- Covers the top and the controller end of a cabinet with a robot arm standing through it. It must come off while the arm stays bolted down.
- Datum: the arm's axis and the floor; x runs to the controller end.
- The side walls' edges lie level at 1,056 mm from x = -165 to 170, fall 19°, round off at 198 mm radius and drop at x = 1,054 to 119 mm. Half-width: 158 mm on top, 325 below 760 mm.
- Sloping ledges on the sides have four 6.6 mm holes each, 16 mm in from the side's edge and about 70, 290, 505 and 720 mm from the crest. In front, M4 threads lie at x = -149, y = ±139. The end is held by M4 threads at y = ±311, heights 180, 380 and 580.
- The arm's turning body is 235 mm in diameter. Round its foot a V-ring's lip, 252 mm across, seals against the roof's underside.
- The controller slides out through the end: 415 x 364 mm, underside at 138, centre at y = -31.
- A pendant cradle sits 612 mm down the slope on four M4 screws at ±60 by ±66. Its cord's plug needs a 20 mm hole.
- The site's network cable enters through the end by an M16 gland at y = 258, height 142. A 20 mm rubber plug sits in the top at x = 75, y = 128.
- 40 a year.

Every joint on top of a cabinet is a place for dust, so top, slope and end wall are one sheet of 2 mm DC01. It is laser cut, folded 19° at the crest and rolled to 200 mm outside radius at the end. Its edges are trimmed to the leaning sides.

The arm decides the main opening. A round hole would trap the roof, so the 243 mm opening runs out to the front edge as a slot, and the sheet slides off toward the controller end. It leaves 4 mm round the turning body. The open stretch needs a separate filler.

Eight 5 mm holes in the slope take press-in M5 studs, which nuts draw down from inside. No screw head is then needed there. The studs reach 10 mm below the sheet, so it is lifted that far, square to the slope, before it slides. The controller has only 1 mm below it and comes out first. The end wall has six 5.5 mm holes for M4, and the front edge two 8 x 5 mm slots.

The controller's opening is 419 x 367 mm: 2 mm at each side, 1 below and 2 above. The cradle gets holes for press-in nuts, and the cord a 20 mm hole in the rounded part.

CAD program (CadQuery, mm):

```python
"""Roof. Top, slope and end wall in one rolled sheet; its edges follow the leaning sides."""

import math
import cadquery as cq

TURRET_R = 117.5
CLEAR = {3: 3.4, 4: 4.5, 5: 5.5, 6: 6.6, 8: 9, 10: 11, 12: 13.5, 16: 18}
CLINCH = {3: 4.2, 4: 5.4, 6: 8.7}  # holes for self-clinching nuts and standoffs


def sin(degrees):
    return math.sin(math.radians(degrees))


def cos(degrees):
    return math.cos(math.radians(degrees))


def grid(xs, ys):
    return [(x, y) for x in xs for y in ys]


def both(value):
    return (-value, value)


TUBE = 80
FRAME_LOW = 38
FRAME_TOP = FRAME_LOW + TUBE
GLAND_HOLE = 16.4
SKIN_T, CAB_X0, CAB_X1, CAB_HALF, CAB_LOW, KNEE_Z, CAB_TOP, CREST_X = 2, -165, 1056, 325, FRAME_TOP + 1, 760, 1058, 170
SIDE_LEAN, SLOPE, NOSE_R = 29.5, 19, 200
NOSE_X = CAB_X1 - NOSE_R
NOSE_Z = CAB_TOP - (NOSE_R + (NOSE_X - CREST_X) * sin(SLOPE)) / cos(SLOPE)
END_SCREW_Y = 311
END_SCREW_Z = (180, 380, 580)
ROOF_SCREWS = grid([CAB_X0 + 16], both(139))
TURRET_HOLE = 2 * TURRET_R + 8
SLOTTED = 8
ROOF_PLUG_AT, ROOF_PLUG_D = (75, 128), 20
SLOPE_LEDGE = (30, 770)
STUD_M = 5
STUD_IN = 16
STUD_PLACES = (40, 260, 480, 700)
CONTROLLER_W = 415
CONTROLLER_H = 364
CONTROLLER_Y = -31
CONTROLLER_Z = 138
NETWORK_AT = (258, 142)
ON_SLOPE = cq.Plane(origin=(CREST_X, 0, CAB_TOP), xDir=(cos(SLOPE), 0, -sin(SLOPE)), normal=(sin(SLOPE), 0, cos(SLOPE)))
PENDANT_U = 612
CRADLE_W = 110
CRADLE_HOLES = grid(both(60), both(CRADLE_W / 2 + 11))
CORD_ANGLE = 57
CORD_Y = 22
CORD_HOLE = 20
CORD_ENTRY = cq.Plane(
    origin=(NOSE_X + NOSE_R * cos(CORD_ANGLE), CORD_Y, NOSE_Z + NOSE_R * sin(CORD_ANGLE)),
    xDir=(sin(CORD_ANGLE), 0, -cos(CORD_ANGLE)),
    normal=(cos(CORD_ANGLE), 0, sin(CORD_ANGLE)),
)


def half_width(z):
    return CAB_HALF - max(z - KNEE_Z, 0) * sin(SIDE_LEAN) / cos(SIDE_LEAN)


def on_nose(angle, inset):
    return NOSE_X + (NOSE_R - inset) * cos(angle), NOSE_Z + (NOSE_R - inset) * sin(angle)


def on_crest(angle, inset):
    """A point on the small bend between the slope and the top."""
    r = 2 * SKIN_T
    x, z = CREST_X - r * math.tan(math.radians(SLOPE / 2)), CAB_TOP - r
    return x + (r - inset) * cos(angle), z + (r - inset) * sin(angle)


def knee_angle(inset, z=KNEE_Z):
    return math.degrees(math.asin((z - NOSE_Z) / (NOSE_R - inset)))


t, start = SKIN_T, 90 - SLOPE
run = (on_nose(start, 0)[0] - CREST_X) / cos(SLOPE)
w0, w1, knee = half_width(CAB_TOP - t), half_width(on_nose(start, t)[1]), knee_angle(t)

# The rolled sheet, full width
roof = (
    cq.Workplane("XZ")
    .moveTo(CAB_X1, CAB_LOW)
    .lineTo(*on_nose(0, 0))
    .threePointArc(on_nose(start / 2, 0), on_nose(start, 0))
    .lineTo(*on_crest(start, 0))
    .threePointArc(on_crest(start + SLOPE / 2, 0), on_crest(90, 0))
    .lineTo(CAB_X0, CAB_TOP)
    .lineTo(CAB_X0, CAB_TOP - t)
    .lineTo(*on_crest(90, t))
    .threePointArc(on_crest(start + SLOPE / 2, t), on_crest(start, t))
    .lineTo(*on_nose(start, t))
    .threePointArc(on_nose(start / 2, t), on_nose(0, t))
    .lineTo(CAB_X1 - t, CAB_LOW)
    .close()
    .extrude(CAB_HALF, both=True)
)

# Edges trimmed to the leaning sides: top, slope, then nose down to the knee
top_trim = (
    cq.Workplane("XY")
    .box(CREST_X + 3 - (CAB_X0 - 1), CAB_HALF + 9 - w0, 10, centered=False)
    .translate((CAB_X0 - 1, w0, CAB_TOP - 9))
)
slope_trim = (
    cq.Workplane(ON_SLOPE)
    .workplane(offset=1)
    .polyline([(2, w0), (run, w1), (run, CAB_HALF + 9), (2, CAB_HALF + 9)])
    .close()
    .extrude(-(t + 2))
)
cuts = []
for k in range(5):
    a, w = start + (knee - start) * k / 4, w1 + (CAB_HALF - w1) * k / 4
    (xa, za), (xb, zb) = on_nose(a, -1), on_nose(a, t + 1)
    corners = [(xa, w, za), (xb, w, zb), (xb, CAB_HALF + 9, zb), (xa, CAB_HALF + 9, za)]
    cuts.append(cq.Wire.makePolygon([cq.Vector(*p) for p in corners], close=True))
nose_trim = cq.Workplane(obj=cq.Solid.makeLoft(cuts))
for trim in (top_trim, slope_trim, nose_trim):
    roof = roof.cut(trim).cut(trim.mirror("XZ"))

# Openings in the top
roof = roof.cut(
    cq.Workplane("XY", origin=(0, 0, CAB_TOP))
    .pushPoints([(CAB_X0, 0)])
    .slot2D(-2 * CAB_X0 + TURRET_HOLE, TURRET_HOLE)
    .pushPoints(ROOF_SCREWS)
    .slot2D(SLOTTED, CLEAR[4] + 0.5)
    .pushPoints([ROOF_PLUG_AT])
    .circle(ROOF_PLUG_D / 2)
    .extrude(-t)
)

# Holes in the slope; the studs follow the leaning edges
a, b = [cq.Vector(u, -half_width(CAB_TOP - u * sin(SLOPE) - t * cos(SLOPE)), 0) for u in SLOPE_LEDGE]
along = (b - a).normalized()
inward = cq.Vector(-along.y, along.x, 0)
studs = [a + along * u + inward * STUD_IN for u in STUD_PLACES]
roof = roof.cut(
    cq.Workplane(ON_SLOPE)
    .pushPoints([(PENDANT_U + x, y) for x, y in CRADLE_HOLES])
    .circle(CLINCH[4] / 2)
    .pushPoints([(p.x, side * p.y) for side in (1, -1) for p in studs])
    .circle(STUD_M / 2)
    .extrude(-t)
)

# Cord hole in the nose
roof = roof.cut(cq.Workplane(CORD_ENTRY).workplane(offset=1).circle(CORD_HOLE / 2).extrude(-5))

# Openings in the end wall
roof = roof.cut(
    cq.Workplane("YZ", origin=(CAB_X1, 0, 0))
    .pushPoints(grid(both(END_SCREW_Y), END_SCREW_Z))
    .circle(CLEAR[5] / 2)
    .pushPoints([NETWORK_AT])
    .circle(GLAND_HOLE / 2)
    .pushPoints([(CONTROLLER_Y, CONTROLLER_Z + CONTROLLER_H / 2 + 0.5)])
    .rect(CONTROLLER_W + 4, CONTROLLER_H + 3)
    .extrude(-t)
)

result = roof
```
